Splash water must stay out of the terminal box on an outdoor pump motor.
- Box rim: 83 mm square, outer corners 3 mm radius, walls 2.5 mm, with a screw boss in each corner, 7 mm wide and rounded about the screw.
- Four M4 screws on a 70.5 mm square clamp a plastic lid onto it.
- Leads and studs need a clear opening of at least 70 mm between opposite sides.
- Webs narrower than 3 mm tear in making.
- 4,000 a year.
- Protection IP54; the lid comes off for wiring and goes back on with the same seal.

A web as narrow as the 2.5 mm box wall would tear, so the sides are 3.75 mm wide. That still leaves 75.5 mm clear between them. The outside follows the box: 83 mm square with 3 mm corners.

At each corner the rubber widens into a land that surrounds the screw. The 4.5 mm holes keep at least 4 mm of rubber all round, so the lands don't tear. Towards the opening the 7 mm boss presses only the first (7 − 4.5) / 2 = 1.25 mm of it. That narrow ring is what keeps splashes from getting in past the screws; it is closed, and lies where the screw pulls hardest.

EPDM weathers well and springs back when the lid is opened. The sheet is 1.5 mm thick, and four light screws can squeeze it to about 1.2 mm. One stroke of a steel-rule die cuts the outline, opening and holes together.

The part in CadQuery (millimetres):

```python
"""Lid gasket."""

import cadquery as cq

BOX_W = 83
LID_PITCH = 70.5
LID_GASKET = 1.5
LID_RIM = 3.75
LID_POST_R = 6.5
M4_CLEAR = 4.5
LID_SCREWS = [(i * LID_PITCH / 2, j * LID_PITCH / 2) for i, j in ((-1, -1), (1, -1), (1, 1), (-1, 1))]


def lid_opening():
    posts = (
        cq.Workplane("XY")
        .rarray(LID_PITCH + 7, LID_PITCH + 7, 2, 2)
        .rect(2 * LID_POST_R + 7, 2 * LID_POST_R + 7)
        .extrude(LID_GASKET)
        .edges("|Z")
        .fillet(LID_POST_R)
    )
    return (
        cq.Workplane("XY")
        .rect(BOX_W - 2 * LID_RIM, BOX_W - 2 * LID_RIM)
        .extrude(LID_GASKET)
        .cut(posts)
    )


gasket = (
    cq.Workplane("XY")
    .rect(BOX_W, BOX_W)
    .extrude(LID_GASKET)
    .edges("|Z")
    .fillet(3)
    .cut(lid_opening())
    .faces(">Z")
    .workplane(origin=(0, 0, 0))
    .pushPoints(LID_SCREWS)
    .hole(M4_CLEAR)
)

result = gasket
```
